- Gives the steel jaw of a pair of jar tongs a grip on wet glass, and keeps metal off it.
- Covers a bow of 4 mm round stainless wire. Datum: midway between the pivots, x toward the jaw, y along the pivot axis. Centre-line corners (x, y, z), with bend radii:
  - leg starts at (0, ±36.5, 0)
  - (67.8, ±36.5, 19.4), R12
  - (107.2, ±38.5, 3.5), R6
  - (114.0, ±33.6, 11.4), R30
  - (132.5, 0, 32.7), R44
- The legs are flattened for the pivots up to x = 13.5; keep off that length.
- The opposite jaw's bare wire comes within 5.4 mm when shut; the covered jaws must not touch.
- Presses on the jar with up to 30 N at any one point and carries half of its 15 N weight.
- Works in boiling water, near food.
- The shop has moulding presses but no dipping tank.
- 400,000 a year.

Wet glass and boiling water call for a soft, food-safe skin that stays put when hot. Plasticised PVC at 75 Shore A, rated 105 °C, does this with a small margin over the water.

With no tank for dipping, the skin is moulded straight onto the primed, heated wire. It bonds along its whole length, and the bends lock it on, so it needs no clip or end stop.

The wall is 1 mm all round, making 6 mm over the wire. This leaves about 3.4 mm between the shut jaws. An even wall also fills and cools evenly, though the wire must be held central in the mould or one side will come out thin.

The skin starts at x = 20, 6.5 mm past the flattened length, and runs unbroken round the bow to the other leg. Everything that grips the jar is covered. Both ends lie on one flat plane, which gives the mould a simple shut-off.

The part in CadQuery (millimetres):

```python
"""Jaw coat."""

from math import cos, radians, sin, tan
import cadquery as cq

WIRE_D = 4
BEND_R, KNEE_R = 6, 12  # centre-line radii: corners, knees
PIVOT_SPAN = 73
JAW_SPAN = 77
CROSS = 16  # slant of the legs through the pivot
JAW_KNEE_AT = 70.5
RETURN_L, RETURN_ANGLE = 42.5, 22  # from the jaw knee back toward the other jaw
BOW_LEAN = 49  # of its plane, which the legs enter by a reverse kink
BOW_SIDE_R, BOW_CROWN_R = 30, 44
BOW_TOE, CROWN_TOE = 25, 50  # the wire toes in: as it leaves the kink, and where the crown begins
BOW_SIDE_AT = 11.5  # from the kink to where the side's tangents meet
COAT_D = 6
COAT_X = 20  # where the skin ends: the mould's shut-off plane, square to x, so it crosses the legs at a slant


def rising(angle):
    """Unit vector along x, tilted up toward z."""
    return cq.Vector(cos(radians(angle)), 0, sin(radians(angle)))


SLANT = rising(CROSS)
LEG = cq.Vector(0, PIVOT_SPAN / 2, 0)
JAW_KNEE = LEG + SLANT * JAW_KNEE_AT
JAW_CORNER = JAW_KNEE + rising(-RETURN_ANGLE) * RETURN_L + cq.Vector(0, (JAW_SPAN - PIVOT_SPAN) / 2, 0)
LEAN = rising(BOW_LEAN)
BOW_SIDE = (
    JAW_CORNER
    + LEAN * (BOW_SIDE_AT * cos(radians(BOW_TOE)))
    - cq.Vector(0, BOW_SIDE_AT * sin(radians(BOW_TOE)), 0)
)
BOW_APEX = (
    BOW_SIDE - cq.Vector(0, BOW_SIDE.y, 0) + LEAN * (BOW_SIDE.y / tan(radians(CROWN_TOE)))
)  # where the crown's tangents meet


def both_legs(leg):
    """Corners and bend radii of a centre line that runs down one leg, round the bow and up the other."""
    leg = [*leg, (JAW_KNEE, KNEE_R), (JAW_CORNER, BEND_R), (BOW_SIDE, BOW_SIDE_R)]
    other_leg = [(cq.Vector(p.x, -p.y, p.z), r) for p, r in leg[::-1]]
    corners, radii = zip(*leg, (BOW_APEX, BOW_CROWN_R), *other_leg)
    return corners, radii[1:-1]


JAW_LINE = both_legs([(LEG, 0)])


def centre_line(corners, radii):
    """Wire through the corners, each rounded to its bend radius."""
    edges = []
    start = corners[0]
    for before, corner, after, radius in zip(corners, corners[1:], corners[2:], radii):
        back = (before - corner).normalized()
        ahead = (after - corner).normalized()
        setback = radius / tan(back.getAngle(ahead) / 2)
        bend_start = corner + back * setback
        bend_end = corner + ahead * setback
        edges.append(cq.Edge.makeLine(start, bend_start))
        edges.append(cq.Edge.makeTangentArc(bend_start, back * -1, bend_end))
        start = bend_end
    edges.append(cq.Edge.makeLine(start, corners[-1]))
    return cq.Wire.assembleEdges(edges)


# One skin of vinyl, formed on the finished frame: in a mould, for want of a plastisol dip tank
coat = (
    cq.Workplane(cq.Plane(origin=LEG, normal=SLANT))
    .circle(COAT_D / 2)
    .circle(WIRE_D / 2)
    .sweep(centre_line(*JAW_LINE))
)
bare = cq.Workplane("YZ", origin=(COAT_X, 0, 0)).rect(2 * JAW_SPAN, 2 * JAW_SPAN).extrude(-2 * COAT_X)

result = coat.cut(bare)
```
